- Sits under the head of each screw that holds a service lid on a robot's hood.
- The lid is plastic sheet, 3.6 mm thick and slightly domed, with 10 mm holes. Its outer face is the datum.
- The screw is an M8 countersunk one to ISO 10642: 90° head, 17.9 mm in diameter and almost 5 mm deep.
- The lid is opened often, by gloved hands, and must not crack round its holes.
- Sun and damp, corrosive air.
- 200 a year.

The screw's head is deeper than the sheet, and its cone would wedge the plastic apart. The rosette takes the cone in metal and presses on the lid with a flat face.

It is 32 mm in diameter. Round the lid's 10 mm hole that leaves π/4 × (32² − 10²) = 726 mm², so a clamping force of 1 kN puts 1.4 MPa on the plastic. At 5 mm thick it holds the whole head: the 90° seat narrows from 18 mm to the 9 mm clearance hole over 4.5 mm, and the head ends flush.

A 3 mm chamfer round the top leaves no edge to catch a glove. The part is turned from stainless 316 bar, countersunk and parted off in one chucking, then tumbled and passivated.

CAD program (CadQuery, mm):

```python
"""Lid rosette. The seat of an ISO 10642 M8 head."""

import cadquery as cq

ROSETTE_D = 32
ROSETTE_H = 5
CLEAR = {3: 3.2, 4: 4.5, 5: 5.5, 6: 6.6, 8: 9, 10: 11, 12: 13, 16: 17.5}

rosette = (
    cq.Workplane("XY")
    .circle(ROSETTE_D / 2)
    .extrude(ROSETTE_H)
    .faces(">Z")
    .edges()
    .chamfer(3)
    .faces(">Z")
    .workplane(origin=(0, 0, ROSETTE_H))
    .cskHole(CLEAR[8], 18, 90)
)

result = rosette
```
